A toy robot shuffles along on wheels that may only roll forward. This piece blocks one wheel backward, with no spring. Four a toy, 400,000 a year. The datum is its own pivot, a level steel pin of 2 mm; sideways sizes are from the wheel's middle plane.
- Wheel axis: 10.8 mm in front of the pin and 1 mm below it. The tyre is 16 mm across and 5 wide.
- Ratchet on the wheel, acetal: 17 teeth, 9.6 mm at the tips, 7.6 at the roots, from 2.5 to 5.5 mm sideways. The steep faces are radial, and the one to catch stands 50° above the level, on the pin's side.
- Bosses on both sides, 5.7 mm from the middle plane.
- A stop above allows as little as 14° of lift.
- Load: the toy weighs 5.3 N, and the tyre grips at up to 0.8 of that.

Without a spring, the pawl must fall by its weight and then pull itself in. The nose meets the tooth about 8 mm in front of the pin and 2.3 mm above it. The tooth's push there passes 3.4 mm from the pin, on the side that turns the nose down into the ratchet, so load only makes it hold better.

If one wheel takes all the grip, 4.2 N at the tyre becomes 4.2 × 8 / 4.3 = 8 N at the tooth. Moulded nylon bears that easily, and clicks quietly on acetal.

The hub is 11 mm long, so it can't tilt between the bosses, and 4.2 mm across, which leaves 0.75 mm to the tyre in front of it. A bore of 2.2 mm hangs loosely on the pin.

The arm sits at one end, from 2.9 to 5.5 mm, over the ratchet and 0.4 mm clear of the tyre. To pass a tooth 1 mm high it lifts about 7°, half of what the stop allows.

The part in FreeCAD (millimetres):

```python
"""Pawl. Lies on the ratchet by its own weight.

The origin is on the pin, in the wheel's middle plane: x points to the rear, y up, and z along the pin.
"""

import math
import FreeCAD as App
import Part
from FreeCAD import Vector


def polar(centre, radius, angle):
    return (centre[0] + radius * math.cos(math.radians(angle)), centre[1] + radius * math.sin(math.radians(angle)))


TYRE_W = 5
HUB_W = 11
AXLE = (2, 20)
WHEEL_PLAY = 0.2
RATCHET_D = 9.6
RATCHET_ROOT = 7.6
PAWL_AT = (10.8, 1)
PAWL_BITE = 50
PAWL_HUB = 4.2


def outline(corners, z=0.0):
    """The wire round corners (x, y, radius), listed anticlockwise."""
    points = [Vector(c[0], c[1], z) for c in corners]
    arcs = []
    for k, (corner, p) in enumerate(zip(corners, points)):
        into, out = (p - points[k - 1]).normalize(), (points[(k + 1) % len(points)] - p).normalize()
        turn = math.atan2(into.cross(out).z, into.dot(out))
        outward = Vector(into.y + out.y, -into.x - out.x, 0).normalize()
        radius = max(corner[2], 0.3) if len(corner) > 2 else 0
        back = radius * math.tan(abs(turn) / 2)
        arcs.append((p - into * back, p - outward * math.copysign(radius / math.cos(turn / 2) - radius, turn), p + out * back))
    edges = []
    for (start, middle, end), following in zip(arcs, [*arcs[1:], arcs[0]]):
        if (end - start).Length > 1e-6:
            edges.append(Part.Arc(start, middle, end).toShape())
        edges.append(Part.LineSegment(end, following[0]).toShape())
    return Part.Wire(edges)


def prism(corners, z0, z1):
    """An outline drawn from z0 to z1."""
    return Part.Face(outline(corners, z0)).extrude(Vector(0, 0, z1 - z0))


def turned(profile):
    """A profile (r, height) revolved about z."""
    points = [Vector(r, 0, z) for r, z in profile]
    return Part.Face(Part.makePolygon(points + points[:1])).revolve(Vector(0, 0, 0), Vector(0, 0, 1), 360)


def bore(d, z0, z1, lead):
    """A through hole with a lead-in at each end."""
    r = d / 2
    return turned([(0, z0 - lead), (r + 2 * lead, z0 - lead), (r, z0 + lead), (r, z1 - lead), (r + 2 * lead, z1 + lead), (0, z1 + lead)])


wheel, hub = (-PAWL_AT[0], -PAWL_AT[1]), PAWL_HUB / 2
nose = [(*polar(wheel, RATCHET_D / 2 + 1.2, PAWL_BITE - 1), 0.6), (*polar(wheel, RATCHET_ROOT / 2, PAWL_BITE - 1), 0.2), (*polar(wheel, RATCHET_D / 2 + 0.7, PAWL_BITE - 21), 1)]

# The hub is widest at the nose's lower face, and narrows toward both ends
widest, end = TYRE_W / 2 + 0.4, HUB_W / 2
slope = math.tan(math.radians(0.6))
upper = Part.makeCone(hub, hub - (end - widest) * slope, end - widest, Vector(0, 0, widest))
lower = Part.makeCone(hub - (end + widest) * slope, hub, end + widest, Vector(0, 0, -end))

part = lower.fuse(upper).removeSplitter()
part = part.fuse(prism([*nose, (0, 0.6 - hub), (0, hub - 0.3)], widest, end)).removeSplitter()
part = part.cut(bore(AXLE[0] + WHEEL_PLAY, -HUB_W / 2, HUB_W / 2, lead=0.2))

result = part.removeSplitter()
Part.show(result)
```
